- Seats the lower end of a long coil spring on a sliding rod, and keeps the spring straight.
- Rod: 2.99 mm, upright. A clip on it, 6 mm across, carries this part and moves with it.
- Spring: 7.8 mm outside, 0.6 mm wire, 117 mm free. It is 68 mm long when fitted and 30 mm at the end of the stroke. It presses with 4.3 to 7.6 N.
- At the spring's upper end a fixed spigot, 6 mm across, reaches 4 mm into it.
- Assembly: everything is dropped over the rod from above, through an 8 mm hole.
- It works dry, over sample vials, so it must not shed grease.
- 2,000 a year.

The spring is 117 mm long and only 7.2 mm in mean diameter, so it bows when pressed. Alone on a 3 mm rod it would have 1.8 mm to wander on each side. A sleeve inside it takes that up as far as it reaches.

I turn it from acetal, which slides dry against the wire. The load is under 8 N, so strength doesn't matter.

The sleeve is 6 mm across, which leaves 0.3 mm to the coils all round. It reaches 22 mm up. At full stroke the spring is 30 mm long and the upper spigot takes 4 mm of that, so 4 mm stay free between the two. At rest the spring is 68 mm long and 42 mm stay free. There the sleeve doesn't keep it straight: it can bow by 1.8 mm, until the wire rubs on the rod. A longer sleeve wouldn't cure that, since it has only those 4 mm to grow into. What must be added is a fixed tube round the spring: brass, 9 mm outside, 8.2 mm inside and 60 mm long, glued upright on the carriage's lower shelf. It leaves the spring 0.2 mm all round and ends 6 mm below the upper spigot. It can't pass the 8 mm hole, so it goes in from the side before the rod, and is held up while the clip goes on. The last 2 mm taper, so that the spring finds its way on.

The seat at the bottom is 0.8 mm thick and 7.8 mm across. It carries the whole coil, although the clip under it is smaller, and it still drops through the 8 mm hole. The 3.1 mm bore slips over the rod.

CAD program (build123d, mm):

```python
"""Spring guide."""

from functools import cache
from build123d import *

def outline(*corners):
    """A face through corners (x, y); a third number rounds that corner."""
    with BuildSketch(mode=Mode.PRIVATE) as face:
        Polygon(*[c[:2] for c in corners], align=None)
        for x, y, r in (c for c in corners if len(c) == 3):
            fillet(face.vertices().sort_by_distance((x, y, 0))[0], r)
    return face.sketch


def lathe(*corners, start=0, sweep=360, mode=Mode.ADD):
    """Revolves a section of (r, z) corners about z."""
    revolve(Rot(0, 0, start) * (Plane.XZ * outline(*corners)), Axis.Z, sweep, mode=mode)


SPIGOT_D = 6
LOWER_SPIGOT_L = 22
SPRING_SEAT_T = 0.8
SPRING_D = 7.8
SPRING_GUIDE_BORE = 3.1


@cache
def make_spring_guide():
    """It stands on the E-clip, and seats and guides the spring.."""
    hole, r, top = SPRING_GUIDE_BORE / 2, SPIGOT_D / 2, SPRING_SEAT_T + LOWER_SPIGOT_L
    with BuildPart() as guide:
        lathe((hole, 0), (SPRING_D / 2, 0), (SPRING_D / 2, SPRING_SEAT_T), (r, SPRING_SEAT_T), (r, top - 2), (r - 0.7, top), (hole + 0.3, top), (hole, top - 0.3))
    return guide.part


result = make_spring_guide()
```
